Input shaft for a robot's wrist reducer, 800 a year. All positions are distances from the wrist centre along the pivot.

- 14.5: closed wall of the reducer; don't touch it.
- 16.5 to 25.5: reducer hub, 8 mm bore, M3 set screw at 19.3.
- 26.5 to 38.5: two ball bearings, 8 mm bore. Their inner rings are 10.6 across, and the outer rings begin at 11.1.
- 38.5 to 48: belt pulley, 8 mm bore, M3 set screw at 43.5.

The motor's peak puts 0.96 N m through it, in both directions, and the belt pulls 80 N sideways at 43.5. It turns at up to 4,000 rpm, with grease at the hub end.

Stress is low. Torsion is 16 × 960 / (π × 8³) = 10 MPa. The belt, 7.5 mm beyond the outer bearing's middle, bends the shaft to about 12. So 8 mm throughout is ample, and plain C45 bar will do.

It is turned, 31.5 long, with a collar 1 mm wide between hub and bearing. The collar is 10.5 across, so it bears on the inner ring and stays clear of the outer one. The pulley closes the stack from the other end.

From the collar outward the shaft is ground 0.006 over 8 mm for a light press in the bearings. On the hub's side it stays at 8, so the hub slides on.

Set screws on a round shaft would slip and raise burrs, so a flat 0.5 deep is milled under each. The flats stop short of the collar and the bearings.

CAD program (CadQuery, mm):

```python
"""J5 shaft."""

import cadquery as cq

SMALL_BEARING_PRESS = 0.006
PULLEY_Y = 39

SHAFT_D, SHAFT_COLLAR, SHAFT_FLAT, SHAFT_END = 8, 10.5, 3.5, 48
J5_SHAFT = (16.5, 25.5, 26.5)

ends = J5_SHAFT
r, seat, c = SHAFT_D / 2, (SHAFT_D + SMALL_BEARING_PRESS) / 2, 0.4

shaft = (
    cq.Workplane("XZ")
    .polyline([
        (0, ends[0]),
        (r - c, ends[0]),
        (r, ends[0] + c),
        (r, ends[1]),
        (SHAFT_COLLAR / 2, ends[1]),
        (SHAFT_COLLAR / 2, ends[2]),
        (seat, ends[2]),
        (seat, SHAFT_END - c),
        (seat - c, SHAFT_END),
        (0, SHAFT_END),
    ])
    .close()
    .revolve(360, (0, 0, 0), (0, 1, 0))
)

for a, b in ((ends[0] - 7, ends[1] - 1), (PULLEY_Y + 1, SHAFT_END + 7)):
    flat = cq.Workplane("XY", origin=(SHAFT_FLAT, 0, a)).box(1, 18, b - a, centered=(False, True, False))
    shaft = shaft.cut(flat)

result = shaft
```
